Three AA cells lie side by side in a lamp's plastic battery case. This part links the plus end of one cell to the minus end of the next. Two per lamp make 40,000 a year.

Datum: midway between the two cell axes, on the wall behind the part.

- Cell axes at x = -8 (plus end) and x = 8 (minus end).
- The plus pip, 5.1 mm across, must stop 1.0 mm in front of the wall.
- At the minus end it carries a coil spring, 4.8 mm outside, of 0.5 mm wire. The spring must be fixed to it.
- It is pushed down into an open-topped slot in the PP case, 10 mm high, 30.0 mm wide at the bottom and 30.2 at the top, at least 0.6 mm thick. Lips cover 1.2 mm at each end. It must stay there when cells are pulled out.
- Spring force about 5 N; current about 40 mA.
- Dry indoor air.

The coil spring supplies the contact force and the wall backs the plate, so the plate need not be springy. Mild steel DC01, 0.4 mm thick, is enough, with 5 µm of nickel for a clean contact surface. A progressive die suits 40,000 a year.

The plate is 29.8 x 10 mm and drops into its slot with 0.2 mm of play. Two small barbs on each end make it 30.6 mm wide there, so they bite about 0.25 mm into the plastic on each side and hold it.

At x = -8 a dimple stands 0.6 mm proud. With the 0.4 mm plate it stops the pip 1.0 mm from the wall. Its flat top is 4 mm across, smaller than the pip.

At x = 8 a drawn collar, 3.6 mm outside and 3.2 mm inside, goes inside the spring. It is 0.8 mm high, so 0.3 mm stands above the first coil to be flared over it. The spring's bore is 4.8 - 2 x 0.5 = 3.8 mm. A 3.8 mm collar would have no play, and a spring wound slightly small would not drop on. The smaller collar leaves 0.2 mm, and flaring then takes up the play.

CAD program (CadQuery, mm):

```python
"""Bridge contact."""

import cadquery as cq

PITCH = 16
STRIP, PLATE_H, SLOT_PLAY = 0.4, 10, 0.2
TOOTH, TOOTH_L, TOOTH_Y = 0.4, 2, 2.5  # barbs on a plate's edges, which bite into the ends of its slot
SPRING_D = 4.8
SPRING_WIRE = 0.5
DIMPLE_D, DIMPLE_H = 4, 0.6
COLLAR_PLAY = 0.2  # lets the spring drop on before the collar is flared
COLLAR_D, COLLAR_H = SPRING_D - 2 * SPRING_WIRE - COLLAR_PLAY - STRIP, 0.8
POST_WEB = 2


def plate_width(bays):
    return bays * PITCH - POST_WEB - SLOT_PLAY


bays = 2
dimple_x = -PITCH / 2
collar_x = PITCH / 2

outline = (
    cq.Sketch()
    .rect(plate_width(bays), PLATE_H)
    .vertices()
    .fillet(STRIP)
    .reset()
    .rarray(plate_width(bays), 2 * TOOTH_Y, 2, 2)
    .polygon([(TOOTH, 0), (0, TOOTH_L / 2), (-TOOTH, 0), (0, -TOOTH_L / 2), (TOOTH, 0)])
    .reset()
    .clean()
)
dimple = cq.Workplane(
    obj=cq.Solid.makeCone(DIMPLE_D / 2 + DIMPLE_H, DIMPLE_D / 2, DIMPLE_H)
).translate((dimple_x, 0, 0))
collar = (
    cq.Workplane("XY", origin=(collar_x, 0, STRIP))
    .circle((COLLAR_D + STRIP) / 2)
    .extrude(COLLAR_H)
)
collar_hole = (
    cq.Workplane("XY", origin=(collar_x, 0, -1))
    .circle(COLLAR_D / 2)
    .extrude(STRIP + COLLAR_H + 2)
)

plate = (
    cq.Workplane("XY")
    .placeSketch(outline)
    .extrude(STRIP)
    .union(dimple.translate((0, 0, STRIP)))
    .cut(dimple)
    .union(collar)
    .cut(collar_hole)
)

result = plate
```
